A centrifuge motor floats on three rubber mounts. The carrier between them adds mass and takes up motor heat. Positions are from the motor's axis, angles anticlockwise from the right, seen from above.

- Motor on top: 70 mm wide, 0.59 kg, M4 threads at 26 mm radius, 0/120/240°. M4 × 20 screws with 0.5 mm washers come from below and need 4 mm of thread.
- Mounts below: M4 × 10 studs at 28 mm radius, 60/180/300°.
- Sensor on top: two M3 screws, 47 mm left, 10 mm before and behind the axis.
- Fixed 8 mm stop stems pass through at 48 mm radius, 0/120/240°, with 1.5 mm free all round.
- At 5,000 rpm, 1 g at 62 mm radius may move motor and carrier 0.035 mm at most.
- Room: 71 mm radius, but 56 mm behind (power supply) and 54 mm in front (wires).
- 3,000 a year.

Mass decides this part. Far above the mounts' critical speeds, 1 g at 62 mm moves the floating mass by 62 g mm divided by that mass. For 0.035 mm this takes 1.77 kg, of which the motor brings 0.59 kg.

A 15 mm steel plate, a 130 mm disc with two sides cut to 104 mm across, weighs 1.35 kg and brings the movement to 0.032 mm. In aluminium it would weigh 0.47 kg and move 0.058 mm. At 15 mm the motor screws still hold 4.5 mm of thread; beyond 15.5 mm they would fall short of 4 mm.

The flat sides leave 4 mm to the power supply, or 2.5 mm at full sway. The stop holes are 11 mm, for 1.5 mm round each 8 mm stem. Apart from the screw and stud holes, the motor's whole base lies on steel, which takes up its heat.

The outline is laser-cut. Every hole is smaller than the plate is thick, so all are drilled, and those for mounts and sensor tapped. Zinc plating keeps rust off.

The model, in OpenSCAD:

```openscad
// Motor plate.

$fn = 192;

SIDES = [-1, 1];
MOUNT_R = 28;
MOTOR_SCREW_R = 26;
PLATE_T = 15;
PLATE_R = 65;
PLATE_W = 104;
PLATE_FILLET = 10;
STOP_R = 48;
STOP_STEM = 8;
STOP_SWAY = 1.5;

function ring(r, first) = [for (a = [first : 120 : 359]) [r * cos(a), r * sin(a)]];

MOUNTS = ring(MOUNT_R, 60);
MOTOR_SCREWS = ring(MOTOR_SCREW_R, 0);
STOPS = ring(STOP_R, 0);
SENSOR_X = -47;
SENSOR_SCREWS = [for (y = SIDES) [SENSOR_X, y * 10]];

// each entry: diameter, places
PLATE_THREADS = [[4, MOUNTS], [3, SENSOR_SCREWS]];
PLATE_HOLES = [[4.5, MOTOR_SCREWS], [STOP_STEM + 2 * STOP_SWAY, STOPS]];

module outline() {
    offset(r = PLATE_FILLET)
        offset(delta = -PLATE_FILLET)
            intersection() {
                circle(r = PLATE_R);
                square([3 * PLATE_R, PLATE_W], center = true);
            }
}

module plate() {
    linear_extrude(height = PLATE_T)
        difference() {
            outline();
            for (hole = concat(PLATE_HOLES, PLATE_THREADS))
                for (place = hole[1])
                    translate(place)
                        circle(d = hole[0]);
        }
}

plate();
```
